Motors wait for weeks in an assembly hall before anyone plugs them in, and loose connector covers vanish. We want a cover that stays with its socket and comes off by hand, wet gloves included.

The socket has a flange 38 square and 2.5 thick, held by four M3 screws 30 apart both ways, with heads up to 3.4 above the flange. Its barrel is 31 across outside and 27 inside, and rises 15.5 from the flange's upper face. Below, the flange sits on a machined seat over an opening up to 30 wide; that joint must be sealed too, and closes to 0.85. The socket's body under the flange is 22 across. Coolant mist and oil, IP65 when covered. Two sockets a motor: 20,000 a year.

The joint under the flange needs a gasket and the cover needs an anchor, so one NBR moulding does both. The gasket, 38 square and 1 mm thick, lies under the flange, and the socket's own four screws hold it. NBR stands the oil and seals in both places.

A tether 10 wide and 1 thick loops from the gasket to the lid. It has enough slack for the cap to lift off the 11 mm of barrel that it covers.

The cap's bore is 30.3 on a 31 barrel, so the rubber stretches by 0.7 and grips. Its skirt stops 4.5 above the flange, clear of the screw heads. The gasket's hole is also 30.3, so a single core forms both.

The lid is 37.5 across and 2 thick, with a pull tab 8 wide that reaches 27.5 from the centre, enough for a gloved finger.

The model, in build123d:

```python
"""Dust cap. Built upright on the socket's flange: cap, pull tab, and a tether that ends in the socket's gasket, which the four screws hold."""

from build123d import *

GASKET_T, GASKET_GAP = 1, 0.85  # as moulded, as squeezed
CLEAR = {2.5: 2.9, 3: 3.4, 4: 4.5, 5: 5.5}
SOCKET_FLANGE_T = 2.5
LARGE = dict(flange=38, thick=SOCKET_FLANGE_T, pitch=30, screw=3, barrel=31, bore=27, high=15.5, tail=22, hole=23)  # shell size 28
CAP_D, CAP_LID_D, CAP_LID_AT, CAP_LID_T, CAP_RECESS_D, CAP_SKIRT_AT = 35, 37.5, 18, 2, 27, 4.5
CAP_TAB, CAP_TAB_BLEND = (27.5, 8), 3
TETHER_W, TETHER_OUT, TETHER_BENDS = 10, 27.5, (8, 3.5)  # 34 long between points 22 apart: the cap lifts clear of its 11 of barrel


def corners(w, h):
    return [(w / 2, h / 2), (-w / 2, h / 2), (-w / 2, -h / 2), (w / 2, -h / 2)]


def turned(points):
    """The solid of revolution of a section given as (r, z), or (r, z, radius of that corner)."""
    with BuildPart() as part:
        with BuildSketch(Plane.XZ) as section:
            with BuildLine():
                Polyline(*[p[:2] for p in points], close=True)
            make_face()
            for r, z, radius in (p for p in points if len(p) == 3):
                fillet(section.vertices().sort_by_distance((r, z, 0))[0], radius)
        revolve(axis=Axis.Z)
    return part.part


def socket_flange(shell, hole):
    with BuildSketch() as outline:
        RectangleRounded(shell["flange"], shell["flange"], 3)
        Circle(hole / 2, mode=Mode.SUBTRACT)
        with Locations(*corners(shell["pitch"], shell["pitch"])):
            Circle(max(CLEAR[shell["screw"]], 3) / 2, mode=Mode.SUBTRACT)
    return outline.sketch


CAP_BORE = LARGE["barrel"] - 0.7  # the rubber stretches over the barrel
CAP_H = CAP_LID_AT + CAP_LID_T
SQUEEZE = (GASKET_T + GASKET_GAP) / 2  # from the upper face of a joint down to the underside of its gasket
CAP_GASKET_AT = -SOCKET_FLANGE_T - SQUEEZE

lid, seat, top = CAP_LID_AT, LARGE["high"], CAP_H - 0.2
with BuildPart() as cap:
    with BuildSketch(Plane.XY.offset(lid)) as cover:
        Circle(CAP_LID_D / 2)
        Rectangle(*CAP_TAB, align=(Align.MAX, Align.CENTER))
        fillet(cover.vertices().filter_by(lambda v: v.X < 0 and abs(v.Y) > 1), CAP_TAB_BLEND)
    extrude(amount=CAP_LID_T)
    fillet(cap.edges().group_by(Axis.Z)[-1], 0.7)
    add(turned([(0, CAP_H), (CAP_RECESS_D / 2 + 0.3, CAP_H), (CAP_RECESS_D / 2, CAP_H - 0.5), (0, CAP_H - 0.5)]), mode=Mode.SUBTRACT)
    add(turned([(CAP_BORE / 2, CAP_SKIRT_AT), (CAP_D / 2, CAP_SKIRT_AT, 0.6), (CAP_D / 2, lid), (LARGE["bore"] / 2, lid), (LARGE["bore"] / 2, seat), (CAP_BORE / 2, seat)]))
    extrude(Pos(0, 0, CAP_GASKET_AT) * socket_flange(LARGE, CAP_BORE), amount=GASKET_T)
    with BuildSketch(Plane.XZ):
        for inset, mode in ((0, Mode.ADD), (GASKET_T, Mode.SUBTRACT)):
            with BuildSketch(mode=mode) as loop:
                with Locations((CAP_D / 2 - 1, CAP_GASKET_AT + inset)):
                    Rectangle(TETHER_OUT - CAP_D / 2 + 1 - inset, top - CAP_GASKET_AT - 2 * inset, align=(Align.MIN, Align.MIN))
                for end, radius in zip((-1, 0), TETHER_BENDS):
                    fillet(loop.vertices().sort_by_distance((2 * TETHER_OUT, (CAP_GASKET_AT, top)[end], 0))[0], radius - inset)
    extrude(amount=TETHER_W / 2, both=True)

result = cap.part
```
